A plywood frame in a drone's body needs a hold on the right wall, and the main fuse and arming socket need a place beside it. Stations run back from the nose, x outward from the centre, z up from the ground.

- Frame: front face at station 508, solid from x 84 to 104 between z 58 and 100. It passes up to 110 N to this piece.
- Wall: 2 mm nylon. Its inside is at x 134 (z 58) and 139 (z 100) at station 437, and at x 132 and 136 at station 508.
- Fuse: 20 wide, 42 long, standing on z 100, centred at x 96, station 436. Two M3 threads in its underside, 28 apart fore and aft.
- Socket: 30 diameter, centred at x 96, station 486, its foot at z 97. A hand pushes the plug down with up to 60 N.
- A camera lift moves inboard of x 70.

Both units must be reached from above. 150 a year.

The wall is curved and the piece has to join it to a frame and a shelf, so I print it in one from PA12.

A 2.5 mm pad follows the wall with 0.2 mm for glue. Three 7 mm bosses take tapping screws from outside, so the joint doesn't rest on glue alone. A 3 mm web lies on the frame from x 84 outward. Its glued face of 20 × 42 mm sees 110 / 840 = 0.13 MPa.

The shelf is 3 mm thick with its top at z 100, and runs from station 412 to the frame. The socket is glued into a 30.2 mm hole, and the fuse is screwed from below through two 3.4 mm holes.

The plug's 60 N acts about 42 mm from the wall. Across the hole 66 mm of shelf is left, so as a plain cantilever it would see at most 2,520 / 99 = 25 MPa. The web under its rear edge and a 2 mm gusset at station 437 reduce that.

The part in FreeCAD (millimetres):

```python
"""Middle cleat. x and z are the brief's; y points forward from the nose, so y = -station."""

import math

import FreeCAD as App
import Part
from FreeCAD import Vector

SIDES = (1, -1)  # right, left
BOND = 0.2
CLEAR = {2.2: 2.5, 2.5: 2.9, 2.9: 3.2, 3: 3.4, 4: 4.5, 5: 5.5, 6: 6.6}  # clearance holes by thread
PILOT = {2.2: 1.7, 2.5: 1.9, 2.9: 2.2}  # for screws that form their own thread
POD_ROWS = [
    (0, 7, 78, 73, 84, 2, 2),
    (8, 24, 79, 63, 99, 2, 2),
    (25, 43, 81, 52, 122, 2.1, 2),
    (65, 72, 86, 36, 160, 2.3, 2),
    (135, 111, 93, 21, 205, 2.6, 2.1),
    (224, 136, 102, 12, 238, 3, 2.2),
    (366, 147, 110, 8, 256, 3.4, 2.2),
    (510, 143, 114, 7, 251, 3.8, 2.3),
    (650, 136, 116, 7, 240, 4.2, 2.6),
    (830, 122, 118, 7, 238, 5, 4),
    (940, 114, 118, 7, 238, 5.5, 5),
    (1015, 108, 118, 21, 238, 5.5, 5.5),
]
POD_WALL = 2
RIDGE, RIDGE_FADE = 6, 9  # how far the side ridge stands out, and the height over which it blends in
CLEAT_SCREWS = {  # station and height of the screw heads on each side
    "middle": [(445, 67), (457, 78), (469, 67)],
}
CLEAT_PAD = 2.5
CLEAT_WEB = 3
CLEAT_IN = 84
CLEAT_BOSS = 14
FRAMES = (100, 286, 508, 760, 900)
AVIONICS_FLOOR = 100
FUSE_SHELF, ARMING_AT, ARMING_PLUG = (76, 412), (96, -486), 30  # on the right middle cleat: its inner and its front edge
FUSE_AT = (96, -436)
FUSE_FIXINGS = [(0, v * 14) for v in SIDES]


def block(xs, ys, zs):
    return Part.makeBox(*(abs(b - a) for a, b in (xs, ys, zs)), Vector(min(xs), min(ys), min(zs)))


def drill(at, d, depth, out=Vector(0, 0, 1)):
    """A hole's cylinder, which runs from its place against the way out."""
    return Part.makeCylinder(d / 2, depth, at, out * -1)


def smooth(rows, x):
    """The row at x, on curves through the rows that never overshoot."""
    rates = [[(v - u) / (b[0] - a[0]) for u, v in zip(a, b)] for a, b in zip(rows, rows[1:])]
    slopes = [rates[0], *([2 * p * q / (p + q) if p * q > 0 else 0 for p, q in zip(a, b)] for a, b in zip(rates, rates[1:])), rates[-1]]
    k = max([0] + [i for i, row in enumerate(rows[:-1]) if row[0] <= x])
    h = rows[k + 1][0] - rows[k][0]
    t = (x - rows[k][0]) / h
    return [(1 + 2 * t) * (1 - t) ** 2 * a + t * (1 - t) ** 2 * h * p + t * t * (3 - 2 * t) * b + t * t * (t - 1) * h * q for a, b, p, q in zip(rows[k], rows[k + 1], slopes[k], slopes[k + 1])]


def pod_point(station, t):
    """A point on the pod's right side: t is -1 on the keel, 0 on the ridge and 1 on the crown."""
    _, half, ridge_z, keel, crown, n_below, n_above = smooth(POD_ROWS, station)
    high, n = (crown - ridge_z, n_above) if t > 0 else (keel - ridge_z, n_below)
    a, ridge = abs(t) * math.pi / 2, RIDGE * min(half / 90, 1)
    r = (math.cos(a) ** n + math.sin(a) ** n) ** (-1 / n)
    rise = high * r * math.sin(a)
    return Vector((half - ridge + ridge * math.exp(-abs(rise) / RIDGE_FADE)) * r * math.cos(a), -station, ridge_z + rise)


def pod_normal(station, t):
    t = max(min(t, 0.999), -0.999)
    normal = (pod_point(station, t + 1e-4) - pod_point(station, t - 1e-4)).cross(pod_point(station + 0.5, t) - pod_point(station - 0.5, t))
    return normal.normalize()


def pod_section(station, inset=0.0):
    """The pod's outline at a station, so far inside the skin: one curve below the ridges and one above."""
    steps, arcs = [0, 0.05, 0.11, 0.19, 0.28, 0.38, 0.48, 0.58, 0.7, 0.84, 1], []
    for way in (-1, 1):
        half = []
        for t in steps:
            normal = pod_normal(station, way * t if t else -0.001)
            across = Vector(normal.x * (t < 1), 0, normal.z * (t > 0))
            half.append(pod_point(station, way * t) - across * (inset / across.Length**2))
        curve = Part.BSplineCurve()
        curve.interpolate(
            Points=half + [Vector(-p.x, p.y, p.z) for p in half[-2::-1]],
            Parameters=[float(t) for t in steps + [2 - t for t in steps[-2::-1]]],
        )
        arcs.append(curve.toShape())
    return Part.Wire(arcs)


def pod_form(inset, nose):
    first, last = nose, POD_ROWS[-1][0]
    sections = [pod_section(first + (last - first) * (k / 27) ** 1.9, inset) for k in range(28)]
    return Part.makeLoft(sections, True, False, False, 8)


def pod_spot(station, z):
    """A place on the right of the pod's skin, and the way out from it."""
    low, high = -1, 1
    for _ in range(30):
        t = (low + high) / 2
        low, high = (t, high) if pod_point(station, t).z < z else (low, t)
    return pod_point(station, t), pod_normal(station, t)


def cleat(which, stations, heights, web, reach=CLEAT_IN):
    """A pad on the inside of the right wall, with a web that carries the frame; the screws come from outside."""
    ys = [-station for station in stations]
    room = pod_form(POD_WALL + BOND + CLEAT_PAD, 200).cut(block((-200, 200), *web))
    piece = pod_form(POD_WALL + BOND, 200).common(block((reach, 200), ys, heights)).cut(room)
    bosses, holes = [], []
    for station, z in CLEAT_SCREWS[which]:
        point, out = pod_spot(station, z)
        head = point + out * 0.05
        bosses.append(Part.makeCylinder(3.5, CLEAT_BOSS - POD_WALL - CLEAT_PAD / 2, head - out * CLEAT_BOSS, out))
        holes.append(drill(head, PILOT[2.9], CLEAT_BOSS + 1, out))
    return piece.multiFuse(bosses).removeSplitter().cut(holes)


MIDDLE_FROM = 437


def middle_cleat(top):
    return cleat("middle", (MIDDLE_FROM, FRAMES[2]), (58, top), ((CLEAT_WEB - FRAMES[2], -FRAMES[2] - 1), (0, 200)))


def make_middle_cleat():
    """Has a shelf for the main fuse and the arming socket, which are reached from above."""
    (inner, front), under = FUSE_SHELF, AVIONICS_FLOOR - CLEAT_WEB
    shelf = block((inner, 200), (-front, -FRAMES[2]), (under, AVIONICS_FLOOR))
    corners = [Vector(x, -MIDDLE_FROM, z) for x, z in ((CLEAT_IN, under), (140, 64), (140, under))]
    gusset = Part.Face(Part.makePolygon(corners + corners[:1])).extrude(Vector(0, 1 - CLEAT_WEB, 0))
    piece = shelf.fuse(gusset).removeSplitter()
    piece = piece.common(pod_form(POD_WALL + BOND + CLEAT_PAD / 2, 200))
    piece = piece.fuse(middle_cleat(AVIONICS_FLOOR)).removeSplitter()
    holes = [drill(Vector(*ARMING_AT, AVIONICS_FLOOR), ARMING_PLUG + BOND, CLEAT_WEB)]
    holes += [drill(Vector(*FUSE_AT, AVIONICS_FLOOR) + Vector(*p, 0), CLEAR[3], CLEAT_WEB) for p in FUSE_FIXINGS]
    return piece.cut(holes).removeSplitter()


result = make_middle_cleat()
Part.show(result)
```
